- What it does: the fixed post on the latch side of an outward-opening window. It joins sill to head, takes the latch and is screwed to the wall by the customer.
- Datum: outer side, weather face, underside of the frame.
- Below: a sill 70 mm deep, 43 mm high at the front and rising 9 degrees to the back.
- Above: a level head at 1165 mm.
- Corners: sill and head are each joined to the post by two 10 x 50 mm dowels, 20 mm in, and two 5 x 90 mm screws from outside, 35 mm in. One of each is 22 mm back, the other 52 mm. The dowels' middles are 49 mm high at the sill and 1165 mm at the head.
- Sash: edge 54 mm in, 45 mm thick, flush in front. The gap beside it is to be 4 mm.
- Seal: bears on a face 49 mm back, from 56 to 65 mm in.
- Latch: a 6 mm thick tongue swings in a plane 59.5 mm back; its tip reaches 54 mm in. Its keep plate sits 65 mm in, centred at 596 mm high, with a 40 mm slot and screws 42 mm above and below centre.
- Wind pulls the latch outward with 230 N.
- Exposed to rain. Yearly need: 600.

A 65 x 70 mm pine section does three jobs: post, sash stop and housing for the latch.

- **Rebate:** 49 mm deep and 15 mm high. It leaves a 50 mm front face, hence the 4 mm gap, and a stop 21 mm thick for the seal.
- **Length:** 1122 mm at the front and 1111 mm at the back, because the foot is sawn at 9 degrees to sit on the sill. The top is square.
- **Ends:** two 10 mm dowel bores and two screw pilots in each, drilled in a jig so that they line up with sill and head.
- **Mortise:** 48 x 11 mm and 16 mm deep. The tongue tip goes 11 mm in, which leaves 5 mm beyond it. The round ends are those of the cutter. About 5 mm of stop remains in front and behind, so the keep's two screws go into solid wood above and below.

The blank is crosscut from planed stock and routed from the inner side.

The model, in CadQuery:

```python
"""Closing jamb, lying along x with its foot toward +x.

x = 0 is 607 mm above the frame's underside; y runs back from the weather face, z inward from the outer side.
"""

from math import radians, tan
import cadquery as cq

HEIGHT = 1200
DEPTH = 70
HEAD_FACE, JAMB_FACE, SILL_FACE = 35, 50, 43
EASE = 3  # radius of the planed edges
STOP = 15  # height of the stop that the sash shuts on
SLOPE = 9  # fall of the sill, degrees
CORNER_IN, DOWEL_IN, CORNER_Y = 35, 20, (22, 52)  # corner screws and dowels, from the outer side and from the weather face
DOWEL_D = 10
DOWEL_BORE = 26
GAP, SILL_GAP = 4, 10
SASH_T = 45
STRIP_GAP = 4
FRAME_PILOT = (3.5, 48)
PILOT = (2.5, 28)
KEEP_SCREWS, KEEP_DROP = 84, 11
MORTISE_L, MORTISE_W, MORTISE_D = 48, 11, 16
REBATE = SASH_T + STRIP_GAP
JAMB_W = JAMB_FACE + STOP
SASH_H = HEIGHT - HEAD_FACE - GAP - SILL_GAP - SILL_FACE
MIDDLE = SILL_FACE + SILL_GAP + SASH_H / 2
JAMB_UP, JAMB_DOWN = HEIGHT - HEAD_FACE - MIDDLE, MIDDLE - SILL_FACE
STOP_Y = (REBATE + DEPTH) / 2  # middle of the stop, where the tongue lies


def both(spacing, middle=0):
    return [middle - spacing / 2, middle + spacing / 2]


def rise(y, angle=SLOPE):
    return y * tan(radians(angle))


SILL_JOINT = SILL_FACE + rise(sum(CORNER_Y) / 2)  # height of the lower dowels' middles
KEEP_HOLES = [(x, STOP_Y) for x in both(KEEP_SCREWS, KEEP_DROP)]


def end_holes(x, inset, diameter, depth):
    """Holes in a jamb's end at x; a negative depth runs towards -x."""
    return (
        cq.Workplane("YZ", origin=(x, 0, 0))
        .pushPoints([(y, inset) for y in CORNER_Y])
        .circle(diameter / 2)
        .extrude(depth)
    )


wood = (
    cq.Workplane("YZ")
    .polyline([(0, 0), (DEPTH, 0), (DEPTH, JAMB_W), (REBATE, JAMB_W), (REBATE, JAMB_FACE), (0, JAMB_FACE)])
    .close()
    .extrude(HEIGHT / 2, both=True)
    .edges("|X")
    .edges("<Y or >Y")
    .fillet(EASE)
)

# square top, foot bevelled to the sill
outline = (
    cq.Workplane("XY")
    .polyline([(-JAMB_UP, 0), (JAMB_DOWN, 0), (JAMB_DOWN - rise(DEPTH), DEPTH), (-JAMB_UP, DEPTH)])
    .close()
    .extrude(JAMB_W, both=True)
)
wood = wood.intersect(outline)

# corner screws and dowels
pilot_d, pilot_depth = FRAME_PILOT
wood = (
    wood
    .cut(end_holes(-JAMB_UP, CORNER_IN, pilot_d, pilot_depth))
    .cut(end_holes(JAMB_DOWN, CORNER_IN, pilot_d, -pilot_depth))
    .cut(end_holes(-JAMB_UP, DOWEL_IN, DOWEL_D, DOWEL_BORE))
    .cut(end_holes(JAMB_DOWN, DOWEL_IN, DOWEL_D, -(DOWEL_BORE + SILL_JOINT - SILL_FACE)))
)

# mortise and screw holes of the keep
stop_top = cq.Workplane("XY", origin=(0, 0, JAMB_W))
mortise = stop_top.center(KEEP_DROP, STOP_Y).slot2D(MORTISE_L, MORTISE_W).extrude(-MORTISE_D)
keep_pilots = stop_top.pushPoints(KEEP_HOLES).circle(PILOT[0] / 2).extrude(-PILOT[1])

result = wood.cut(mortise).cut(keep_pilots)
```
